A straight link is needed between the elbow and the first wrist joint of a robot arm that carries 7 kg. Datum: the root seam at z = 0; the wrist seam is at z = 192.

- Root neck: bore 68 mm, 20.5 mm deep, wall 4.4 mm. Sixteen countersunk M4 × 12 screws come in radially, 8 mm inside the seam; notch for a 3 mm dowel at 0°.
- Wrist neck: bore 70 mm, 12.5 mm deep, wall 3.4 mm. Sixteen M3 × 10 screws, 5.5 mm inside; dowel notch at 180°.
- In both, the first screw is 11.25° from the dowel, which sits 3 mm inside the seam. The link must bear on the necks' end faces, not on the bottoms of the bores.
- A rubber band covers each neck's screws, 13.5 mm wide at the root and 10 mm at the wrist. Its groove lies between the link and the full outside of the neck, 79 mm across, which the link must match.
- Two leads, 3 and 2.5 mm, run inside and must not chafe.
- Bending at the root: 93 Nm at peak. The payload acts 390 mm beyond the root and may tilt the far end by 0.2 mrad.
- Quantity: 800 a year.

Stiffness decides the section. With 62 mm outside and 52 mm inside, the payload's mean moment of 20 Nm tilts the far end by 20,200 × 192 / (69,000 × 366,000) = 0.15 mrad. At the 93 Nm peak the stress is only 8 MPa, so 6061-T6 is ample.

The part is round throughout, so it is turned in one piece from thick extruded tube, then drilled and anodised. No mould is needed and no joint weakens the ends.

Each end has a 79 mm collar that stands on the neck's face, and a spigot 0.03 mm under its bore: 20 mm long at the root, 12 mm at the wrist. A 7.5 mm radius leads from each collar into the tube.

The spigots are 8 and 9 mm thick. The threads go right through, but the screws reach in only 7.7 and 6.7 mm, so no tip touches the leads. The dowels are pressed into blind holes.

The model, in build123d:

```python
"""Forearm tube."""

import math
from dataclasses import dataclass, replace
from typing import NamedTuple
from build123d import *

class Screws(NamedTuple):
    """A ring of screws or pins: thread or diameter, length, pitch circle, and the angle of each."""
    m: float
    length: float
    pcd: float
    angles: tuple


class Ring(NamedTuple):
    """A bearing, seal or other round part by its catalogue sizes."""
    bore: float
    d: float
    width: float


class Plug(NamedTuple):
    """A keyed plug in its socket on a board."""
    name: str
    bought: str
    width: float
    length: float
    height: float
    pins: tuple = ()  # across it, if they go through the board


def spaced(count, first=0.0):
    return tuple(first + 360 * k / count for k in range(count))


FOREARM = 305
SEAM = 0.5  # running gap between a housing's nose and the next link
FOREARM_TUBE_D, FOREARM_TUBE_BORE = 62, 52
COLLAR = 2  # land at a tube's flared end
FOREARM_FLARE = 7.5
ELBOW_REACH = 60
LEAD = 0.5  # lead-in chamfer
NECK_PLAY = 0.03  # mean play of a spigot in its neck, as of H7/h6; both are cut to gauge
BRANCH_STEP = 0.5  # a branch's radius lies so far under its housing's
BAND_SEAT = 1.6
SPIGOT_ROOM = 0.5  # a tube stands on its collar, and its spigot ends so far short of the bottom of the neck's bore
SEAL_WIDTH = 4
DOWEL_D = 3
DOWEL_SUNK = 5
KEY_SETBACK = 3  # of a spigot's dowel, from the neck's end
COUNTERSINK_ROOM = 4.5  # from a neck's screws to the wall of its band's seat
BRAKE_PILOT = 2
BEARING_LAND = 1
WAVE_WASHER = 1
SNAP_RING = 1
SNAP_GROOVE = 1.1
SHIM = 0.5
BRAKE_GAP, TUBE_FLOAT = 0.6, 0.8  # under the motor's encoder ring; beside the centre tube's snap ring and end, which may stand 0.5 high or low
ENCODER_RING, READ_GAP, ENCODER_TRACK, READ_HEAD, READER_BOARD = 3.2, 0.4, 4, 1, 1
READER_SCREW_IN, ENCODER_IN = 2, 5.5  # from the reader's rim to its screws and to the spinning ring, which passes their heads at 1.6
COVER_ANGLES = (0, 140, 225)
BOARD_GAP = 2.5
BOARD_T, BOARD_MARGIN = 1.6, 3.7
SHORT_POST = 5
PITCH = {2: 0.4, 2.5: 0.45, 3: 0.5, 4: 0.7, 5: 0.8, 6: 1.0, 8: 1.0, 12: 0.75}  # M8 and M12 are fine threads
SUNK_BELOW = 0.1
DRILL_POINT = 118
LOCK2, LOCK4, LOCK6 = (Plug(f"Power plug {n} way", f"Molex Pico-Lock 2.0 socket and plug, {n}-pole, 6.5 A a pole", 2 * n + 5.5, 8, 2) for n in (2, 4, 6))
BUS_D = 2.5
BEND, NOTCH_BEND = 3.4, 3.1  # a lead's bend radius, in diameters: in the open, and down through a board's notch
LEAD_RUN = 4.2
TRUNK_FALL, MOTOR_FALL = 3.5, 2  # the leads come down so far inside the housing's bore


@dataclass(frozen=True)
class Size:
    """One size of joint. Its origin is where the branch's axis meets the joint's; the cap lies toward +z, the output toward -z, the branch toward +x."""
    name: str
    d: float  # housing
    nose: float
    branch: float
    blend: float
    band: float
    rim: float
    slant: float
    top: float
    crown: float
    corner: float
    posts: Screws  # the cap's screws stand on them
    bore: float
    spigot: float
    insert: float  # a tube's spigot is so long
    neck_screws: Screws
    seal: Ring
    roller: Ring
    outer_screws: Screws
    inner_screws: Screws
    gear_size: int
    gear: Ring  # circular spline
    gear_pilot: float
    gear_screws: Screws
    cup: float  # flexspline, from its boss to the circular spline
    boss: Ring
    boss_screws: Screws
    boss_pins: Screws  # hardened; they alone bear the reducer's momentary limit, at under 480 MPa of shear
    wave_screws: Screws
    grease_seal: Ring
    tube_seal: Ring  # in the wave generator's bore, on the centre tube
    front: Ring
    rear: Ring
    steady: Ring  # ball bearing on the centre tube's rear end
    shaft_bore: float
    rotor_bore: float
    stator: Ring
    winding: float
    flange: float  # of the motor carrier
    side_wall: float
    back_wall: float
    carrier_screws: Screws
    brake: Ring
    brake_hex: float
    brake_screws: Screws
    cover_screws: Screws
    pad: tuple  # length and width of the gap pad under the bridge
    tube_bore: float
    sleeve_bore: float
    branch_power: Plug
    tube_power: Plug
    phases: Plug  # it fits no other socket of its board
    power_d: float
    power_side: float  # of the power plugs, from the board's middle
    phases_d: float
    phases_run: float  # straight from the motor's plug to the edge of its notch
    bridge_back: float  # from that plug's mouth back to the bridge's transistors
    signals: float  # angle at which the brake's and encoders' leads rise
    motor_nm: tuple  # rated and peak
    motor_kt: float  # Nm for 1 A rms; its back voltage at full speed is nine tenths of what 48 V gives
    joint_nm: tuple  # rated: about the motor's x 100 x 0.7; the reducer's repeated peak; its momentary limit
    brake_nm: float  # x 100, it stays under the repeated peak, and is over 1.8 times what arm and payload weigh on the joint
    speed: float
    grams: tuple  # roller bearing, gear set, stator, rotor, brake

    r = property(lambda s: s.d / 2)
    seat_r = property(lambda s: s.r - BAND_SEAT)
    neck_depth = property(lambda s: s.insert + SPIGOT_ROOM)
    neck_row = property(lambda s: min(2 * s.neck_screws.m, s.band - COUNTERSINK_ROOM))  # from a neck's end to its screws
    face_z = property(lambda s: -s.nose - SEAM)  # where the next link's neck ends
    roller_z = property(lambda s: -s.nose + SEAL_WIDTH)
    web_z = property(lambda s: s.roller_z + s.roller.width)
    hub_z = property(lambda s: s.web_z + 0.5)
    ledge_z = property(lambda s: s.hub_z + s.cup)
    gear_top = property(lambda s: s.ledge_z + s.gear.width)
    wave_top = property(lambda s: s.gear_top - 0.5)
    wall_z = property(lambda s: s.gear_top + 0.5)
    plate_top = property(lambda s: s.wall_z + SEAL_WIDTH)
    flange_top = property(lambda s: s.plate_top + s.flange)
    front_z = property(lambda s: s.plate_top + 0.5)
    washer_z = property(lambda s: s.front_z + s.front.width)
    stack_z = property(lambda s: s.washer_z + WAVE_WASHER + BEARING_LAND + 0.5)
    stack_top = property(lambda s: s.stack_z + s.stator.width)
    carrier_r = property(lambda s: s.stator.d / 2 + s.side_wall)
    back_z = property(lambda s: s.stack_top + s.winding + 1.2 + s.back_wall)
    rear_top = property(lambda s: s.back_z + BRAKE_PILOT)
    rear_z = property(lambda s: s.rear_top - s.rear.width)
    brake_top = property(lambda s: s.back_z + s.brake.width)
    ring_z = property(lambda s: [s.brake_top + BRAKE_GAP + k * (ENCODER_RING + TUBE_FLOAT + SNAP_RING + SHIM) for k in range(2)])  # motor ring, output ring
    shaft_snap_z = property(lambda s: s.ring_z[0] - SHIM - SNAP_RING)
    tube_snap_z = property(lambda s: s.ring_z[1] - SHIM - SNAP_RING)
    shaft_groove_z = property(lambda s: s.shaft_snap_z + SNAP_RING - SNAP_GROOVE)
    encoder_d = property(lambda s: [s.brake.d - 2 * ENCODER_IN - 2 * k * (ENCODER_TRACK + 0.5) for k in range(2)])
    track_z = property(lambda s: s.ring_z[1] + ENCODER_RING)  # both rings are read here
    reader_z = property(lambda s: s.track_z + READ_GAP + READ_HEAD)
    reader_screws = property(lambda s: Screws(2, 4, s.brake.d - 2 * READER_SCREW_IN, spaced(2, s.signals + 90)))
    ceiling_z = property(lambda s: s.reader_z + READER_BOARD)
    steady_z = property(lambda s: s.track_z + 0.5)
    cover_bore = property(lambda s: s.brake.d + 1)
    cover_top = property(lambda s: s.board_z - BOARD_GAP)
    tube = property(lambda s: s.tube_seal.bore)
    tube_z = property(lambda s: s.roller_z - 2)
    steady_top = property(lambda s: s.steady_z + s.steady.width)
    lip_z = property(lambda s: s.steady_top + 0.3)  # the cover's lip, over the tube's end
    tube_top = property(lambda s: s.lip_z - TUBE_FLOAT)
    journal = property(lambda s: s.rear.bore - 1)  # the motor shaft's tail
    flat = property(lambda s: s.journal / 2 - 0.4)
    board_z = property(lambda s: s.flange_top + s.posts.length)
    board_top = property(lambda s: s.board_z + BOARD_T)
    board_r = property(lambda s: s.posts.pcd / 2 + BOARD_MARGIN)
    lane = property(lambda s: s.posts.pcd / 2)  # leads rise between carrier and housing
    trunk_notch = property(lambda s: s.bore / 2 - TRUNK_FALL - NOTCH_BEND * s.power_d)  # each notch begins where its leads begin to bend
    motor_notch = property(lambda s: s.bore / 2 - MOTOR_FALL - NOTCH_BEND * s.phases_d)
    motor_mouth = property(lambda s: s.motor_notch - s.phases_run)
    signal_mouth = property(lambda s: s.lane - BEND * BUS_D)
    cap_seat = property(lambda s: s.board_top + SHORT_POST)
    rim_plane = property(lambda s: Plane(Pos(0, 0, s.rim) * Rot(0, -s.slant, 0)))
    neck = property(lambda s: Plane((s.branch, 0, 0), x_dir=(0, 0, -1), z_dir=(1, 0, 0)))


SMALL = Size(
    "Small", d=80, nose=46.5, branch=53, blend=6.5, band=10, rim=34, slant=24, top=73, crown=6, corner=5, posts=Screws(3, 52, 66, spaced(4, 45)),
    bore=72.5, spigot=70, insert=12, neck_screws=Screws(3, 10, 0, spaced(16, 11.25)), seal=Ring(66, 74, SEAL_WIDTH),
    roller=Ring(28, 70, 12), outer_screws=Screws(3, 16, 62, spaced(6, 30)), inner_screws=Screws(3, 16, 35, spaced(6, 30)),
    gear_size=17, gear=Ring(43.5, 60, 6.5), gear_pilot=47, gear_screws=Screws(2.5, 10, 53, spaced(16, 11.25)),
    cup=20, boss=Ring(13, 28, 4), boss_screws=Screws(4, 10, 20.5, spaced(8, 22.5)), boss_pins=Screws(2.5, 8, 23, spaced(4)), wave_screws=Screws(2.5, 10, 21, spaced(4)),
    grease_seal=Ring(26, 34, SEAL_WIDTH), tube_seal=Ring(11, 15, 3), front=Ring(17, 26, 5), rear=Ring(15, 24, 5), steady=Ring(10, 15, 4), shaft_bore=11.6, rotor_bore=16.5,
    stator=Ring(31, 50, 10), winding=3, flange=3, side_wall=4.5, back_wall=4, carrier_screws=Screws(2.5, 20, 67, (25, 75, 155, 205, 285, 335)),
    brake=Ring(22, 45, 11), brake_hex=18, brake_screws=Screws(2.5, 12, 38, spaced(3)), cover_screws=Screws(2.5, 25, 52.5, COVER_ANGLES), pad=(28, 5), tube_bore=8.5, sleeve_bore=7.5,
    branch_power=LOCK4, tube_power=LOCK4, phases=LOCK6, power_d=3, power_side=5.75, phases_d=2.5, phases_run=LEAD_RUN, bridge_back=7, signals=270,
    motor_nm=(0.4, 1), motor_kt=0.135, joint_nm=(27, 54, 108), brake_nm=0.5, speed=225, grams=(270, 150, 120, 40, 110))
FOREARM_ROOT = replace(SMALL, name="Forearm", band=13.5, spigot=68, insert=20, neck_screws=Screws(4, 12, 0, spaced(16, 11.25)))


class Holes(NamedTuple):
    """Like holes, each drilled toward the -z of its place."""
    places: list
    d: float
    depth: float
    thread: float = 0
    thread_depth: float = 0
    counterbore: float = 0
    counterbore_depth: float = 0
    countersink: float = 0
    reamed: bool = False
    through: bool = False


def radial(angles, r, z):
    """Places that point at the axis."""
    return [Rot(0, 0, a) * Pos(r, 0, z) * Rot(0, 90, 0) for a in angles]


def tapped(places, m, reach):
    """Blind threads for screws that go in by reach."""
    thread = math.ceil(reach + 1.5 * PITCH[m])
    return Holes(places, m - PITCH[m], thread + math.ceil(3 * PITCH[m]), m, thread)


def tapped_through(places, m, wall):
    return Holes(places, m - PITCH[m], wall, m, wall, through=True)


def dowel_seat(places, wall=100):
    """Reamed holes that dowels are pressed into; through a wall that is too thin for a blind one."""
    through = wall < DOWEL_SUNK + 3
    return Holes(places, DOWEL_D, wall + 0.5 if through else DOWEL_SUNK + 1, reamed=True, through=through)


def half_section(*corners):
    """A sketch in XZ through corners (r, z), (r, z, chamfer) or (r, z, 0, radius)."""
    with BuildSketch(Plane.XZ) as section:
        with BuildLine():
            Polyline([c[:2] for c in corners], close=True)
        make_face()
        for r, z, bevel, radius in ((*c, 0, 0)[:4] for c in corners):
            corner = section.vertices().sort_by_distance((r, z, 0))[0]
            if bevel:
                chamfer(corner, bevel)
            elif radius:
                fillet(corner, radius)
    return section.sketch


def hole_section(h):
    """Half of one hole, from just outside its mouth to the drill's point."""
    r, out = h.d / 2, 0.2
    if h.countersink:
        wall = [(h.countersink / 2 + out, out), (r, r - h.countersink / 2)]
    elif h.counterbore:
        wall = [(h.counterbore / 2, out), (h.counterbore / 2, -h.counterbore_depth), ((h.thread or h.d) / 2, -h.counterbore_depth)]
    else:
        wall = [((h.thread or h.d) / 2, out)]
    if h.through:
        return half_section((0, out), *wall, ((h.thread or h.d) / 2, -h.depth), (0, -h.depth))
    thread = [(h.thread / 2, -h.thread_depth), (r, -h.thread_depth)] if h.thread else []
    return half_section((0, out), *wall, *thread, (r, -h.depth), (0, -h.depth - r / math.tan(math.radians(DRILL_POINT / 2))))


def drill(*patterns):
    """Cuts holes into the part that is being built."""
    for h in patterns:
        with BuildPart(mode=Mode.PRIVATE) as hole:
            revolve(hole_section(h))
        with Locations(*h.places):
            add(hole.part, mode=Mode.SUBTRACT)


def neck_places(s, r):
    """The radial screws of a neck whose end lies at z = 0, with its link below."""
    return radial(s.neck_screws.angles, r, -s.neck_row)


def spigot_holes(s, neck, bore=0):
    """Threads for the screws of a neck, and the seat of its dowel; bore: of a tube."""
    screws, r = s.neck_screws, s.spigot / 2
    places, reach, wall = [neck.location * p for p in neck_places(s, r)], screws.length + SUNK_BELOW - (s.seat_r - r), r - bore / 2
    return [tapped_through(places, screws.m, wall + 0.5) if wall < reach + 4 else tapped(places, screws.m, reach),
            dowel_seat([neck.location * radial((0,), r, -KEY_SETBACK)[0]], wall)]


FOREARM_LENGTH = FOREARM - ELBOW_REACH - SMALL.branch


def tube_end(s, d, bore, flare, under=0):
    """Corners of a tube's end from the bore outward; its collar meets the neck at z = 0, and runs under the band by under."""
    tip, spigot, collar = -s.insert, (s.spigot - NECK_PLAY) / 2, s.seat_r if under else s.r - BRANCH_STEP
    return [(bore / 2, tip, LEAD), (spigot, tip, LEAD), (spigot, 0), (collar, 0), (collar, under + COLLAR, LEAD), (d / 2, under + COLLAR, 0, flare)]


def tube_section(length, first, second):
    return half_section(*first, *[(r, length - z, *more) for r, z, *more in reversed(second)])


def forearm_tube_section():
    return tube_section(FOREARM_LENGTH, *[tube_end(s, FOREARM_TUBE_D, FOREARM_TUBE_BORE, FOREARM_FLARE) for s in (FOREARM_ROOT, SMALL)])


def forearm_tube_holes():
    return spigot_holes(FOREARM_ROOT, Plane.XY, FOREARM_TUBE_BORE) + spigot_holes(SMALL, Plane((0, 0, FOREARM_LENGTH), x_dir=(-1, 0, 0), z_dir=(0, 0, -1)), FOREARM_TUBE_BORE)


with BuildPart() as tube:
    revolve(forearm_tube_section())
    drill(*forearm_tube_holes())

result = tube.part
```
